A gear with its own steel journals needs a plain bearing at each end, the same piece in both places. With two per servo that makes 1,600 a year.

Work from the face of the aluminium seat, in millimetres. The seat is a 6.00 hole, 4.8 deep and then 5.8 wide to a depth of 5.3. The journal is 3.955 across and reaches 4.3 to 4.4 into the seat. In front of the face, the gear's end stands 0.9 away at the top and 1.0 away at the bottom, where a 0.3 shim, 4×8, lies against it. The gear should keep 0.2 of end play at the top.

The upper bearing takes 450 N sideways at stall; free running is about 440 rpm at light load. It is greased at assembly and sealed in for life.

Slow turning, high load at standstill and grease for life suit phosphor bronze, turned from bar. Over about 4.5 mm of shared length the stall load is 450 / (3.955 × 4.5) = 25 MPa.

The outside is 6.03 mm, a press of 0.03 mm in the seat. Pressing closes the bore by about 0.015 mm, so I make it 4.00 mm and the journal ends up with 0.03 mm of play. The sleeve goes 4.5 mm into the seat, past the journal's end and clear of the narrower part of the hole.

The flange is 0.7 mm thick, which fills the upper gap down to the 0.2 mm of end play and leaves exactly the shim's 0.3 mm at the bottom. It is 8.5 mm across, so the shim bears on it from the bore's chamfer, 4.6 mm across, out to its rim. Chamfers of 0.3 mm lead the sleeve into its seat and the journal into the bore.

The part in build123d (millimetres):

```python
"""Far bush. z = 0 is the flange's face toward the gear; the seat's face is at z = 0.7, and the sleeve points to +z, into the seat."""

from collections import namedtuple
from build123d import *

LID_H = 4.5
CASE_H = 45
LID_Z = 0.5
CASE_Z = LID_Z + LID_H
COVER_Z = CASE_Z + CASE_H
LEAD_IN = 0.3
BOSS_FACE = 19
DECK_Z = 37
Gear = namedtuple("Gear", "module teeth shift face thinned addendum pressure_angle", defaults=[1, 20])
SHORT_TIP = 0.9
WHEEL_1 = Gear(0.4, 86, -0.35, 2.5, 0.04)
PINION_1 = Gear(0.5, 18, 0.4, 4, 0.04, SHORT_TIP)
PINION_3 = Gear(1, 12, 0.4, 12.1, 0.03, SHORT_TIP)
Coupling = namedtuple("Coupling", "major minor length")
COUPLING_1 = Coupling(9.5, 8.6, WHEEL_1.face)
COUPLING_3 = Coupling(12.5, 10.8, 6.8)
BUSH_PRESS = 0.03
SHIM_T = 0.3
END_PLAY = 0.2
STACK_PLAY = 0.1
GEAR_1_Z = CASE_Z + DECK_Z + SHIM_T
PINION_3_Z = GEAR_1_Z + COUPLING_1.length + PINION_1.face + STACK_PLAY + SHIM_T
WHEEL_3_Z = PINION_3_Z + PINION_3.face
PINION_3_TOP = WHEEL_3_Z + COUPLING_3.length  # the end of the gear on the next axis; this bush's gear ends at the same height
FAR_PIN_D = 4
Bush = namedtuple("Bush", "bore outside length flange seat_depth")
FAR_BUSH = Bush(FAR_PIN_D, 6, 4.5, 8.5, 5.3)
BUSH_FLANGE_T = COVER_Z + BOSS_FACE - (PINION_3_TOP + END_PLAY)
UP = (Align.CENTER, Align.CENTER, Align.MIN)
size = FAR_BUSH

with BuildPart() as bush:
    Cylinder(size.flange / 2, BUSH_FLANGE_T, align=UP)
    Cylinder((size.outside + BUSH_PRESS) / 2, BUSH_FLANGE_T + size.length, align=UP)
    chamfer(bush.edges().group_by(Axis.Z)[-1], LEAD_IN)
    Hole(size.bore / 2)
    chamfer(bush.edges().group_by(Axis.Z)[0].sort_by(SortBy.RADIUS)[0], LEAD_IN)

result = bush.part
```
